- Yearly need: 60.
- Joins a motor shaft to a magnet rotor's shaft, end to end, and also holds the rotor along its axis, since the rotor's bearing floats.
- Datum: motor face z 0.
- Motor shaft: 3.98 mm, ends at z 13.5, with a flat 0.5 mm deep from z 4.5.
- Rotor shaft: 3.98 mm, plain, starts at z 14.
- Room: a 16 mm bore from z 6.2 to z 45.5; a fixed plate ends at z 5.2.
- 30 mN m in steady running at 3,000 rpm, 60 mN m when the propeller jams.
- Dry inside a sealed housing. It must come apart for a motor change.

A plain sleeve with two M3 set screws is enough here: 60 mN m on a 2 mm radius is 30 N at the shaft's surface. Brass turns fast and takes a clean small thread.

One 4 mm bore runs right through, so both shafts lie on one line with 0.02 mm of play. The sleeve is 17 mm long, from z 6 to z 23. That grips 7.5 mm of the motor shaft and 9 mm of the rotor shaft.

The outside is 12 mm, which gives each screw a 4 mm wall to hold in. An M3 × 4 screw then ends just below the surface, and the sleeve clears the housing by 2 mm all round.

The screws sit 4.5 mm from each end. The first, at z 10.5, lands on the motor's flat; the second bears on the plain rotor shaft.

The part in build123d (millimetres):

```python
"""Shaft coupler. z 0 here is the sleeve's motor end, which sits at z 6 from the motor face."""

from build123d import *

SHAFT_D = 4
COUPLER_D = 12
COUPLER_L = 17
COUPLER_SCREW = 4.5
SUBTRACT = Mode.SUBTRACT


def rod(d, start, end, mode=Mode.ADD):
    """A cylinder along z."""
    with Locations((0, 0, (start + end) / 2)):
        Cylinder(d / 2, abs(end - start), mode=mode)


def bore(d, start, end):
    rod(d, start, end, SUBTRACT)


with BuildPart() as coupler:
    rod(COUPLER_D, 0, COUPLER_L)
    bore(SHAFT_D, 0, COUPLER_L)
    chamfer(coupler.edges().filter_by(GeomType.CIRCLE), 0.4)
    for z in (COUPLER_SCREW, COUPLER_L - COUPLER_SCREW):
        with Locations(Pos(0, 0, z) * Rot(0, 90, 0)):
            bore(3, 0, COUPLER_D)

result = coupler.part
```
